This part carries a computer screen on an upright pole, at a height that the user can change with one tool.

- Pole: steel tube, 35 outside diameter. Its axis is the datum.
- Screen plate: flat, with its back 76 in front of the axis. Two M5 screws, level and 28 apart, come through it and stick out 12 to the rear.
- Screen and plate weigh 40 N, about 110 in front of the axis.
- A hand pushes the screen's edge with 20 N, 180 to the side; it must not turn.
- The pole must not be marked or drilled.
- Laboratory, with occasional splashes.

Five a year.

To hold without marking the pole, I use a slit clamp: a 35 bore, a 3 mm slit to the rear, and one M6 screw across it, 25 behind the axis. The push makes 20 N x 0.18 m = 3.6 N m. With friction of 0.15, a squeeze of 1 kN on each half holds 5.2 N m, which an M6 screw gives easily.

The block is 48 wide, so 6.5 mm is left beside the bore, thin enough to close. It is 25 high. The screen's 4.4 N m tips it on the pole with a couple of roughly 260 N, which the clamp takes.

The front face is at 76, with two M5 threads 14 deep for the 12 mm of screw. At five a year I mill it from a block of 6061-T6; a casting would need a pattern and the same machining. Powder coat protects the outside.

CAD program (build123d, mm):

```python
"""Monitor arm. A slit clamp round the pole; the plate is screwed to its far end."""

from build123d import *

TUBE = 40
DEPTH, INSET = 600, 10  # of the table that carries the pole: its depth, and how far its top stands out over the legs
LEG_Y = DEPTH / 2 - INSET - TUBE / 2
POLE_D = 35
POLE_AT = (DEPTH / 2 + LEG_Y, 345)
MONITOR_BACK = 55
MONITOR_X = 435
VESA_T = 4
ARM_W, ARM_H, ARM_TAIL, ARM_SLIT, ARM_SCREW, ARM_HOLES, ARM_TAP = 48, 25, 32, 3, 25, 14, 14
ARM_L = POLE_AT[0] - MONITOR_X - MONITOR_BACK - VESA_T
UP = (Align.CENTER, Align.CENTER, Align.MIN)
CUT = Mode.SUBTRACT


def rod(start, end, d, mode=Mode.ADD):
    """A round bar, or a bore, from one point to another."""
    way = Vector(end) - Vector(start)
    with Locations(Plane(start, z_dir=way)):
        Cylinder(d / 2, way.length, align=UP, mode=mode)


def block(low, high, mode=Mode.ADD):
    """A block between two opposite corners."""
    with Locations(low):
        Box(*(b - a for a, b in zip(low, high)), align=(Align.MIN,) * 3, mode=mode)


def arm_plan():
    with BuildSketch() as plan:
        with Locations((-ARM_L, 0)):
            Rectangle(ARM_L + ARM_TAIL, ARM_W, align=(Align.MIN, Align.CENTER))
        fillet(plan.vertices(), 3)
    return plan.sketch


with BuildPart() as arm:
    extrude(arm_plan(), amount=ARM_H)
    rod((0, 0, 0), (0, 0, ARM_H), POLE_D, CUT)
    block((0, -ARM_SLIT / 2, 0), (ARM_TAIL, ARM_SLIT / 2, ARM_H), CUT)
    rod((ARM_SCREW, 0, ARM_H / 2), (ARM_SCREW, ARM_W / 2, ARM_H / 2), 6.6, CUT)
    rod((ARM_SCREW, 0, ARM_H / 2), (ARM_SCREW, -ARM_W / 2, ARM_H / 2), 6, CUT)
    for y in (-ARM_HOLES, ARM_HOLES):
        rod((-ARM_L, y, ARM_H / 2), (ARM_TAP - ARM_L, y, ARM_H / 2), 5, CUT)
        rod((-ARM_L, y, ARM_H / 2), (ARM_TAP + 3 - ARM_L, y, ARM_H / 2), 4.2, CUT)

result = arm.part
```
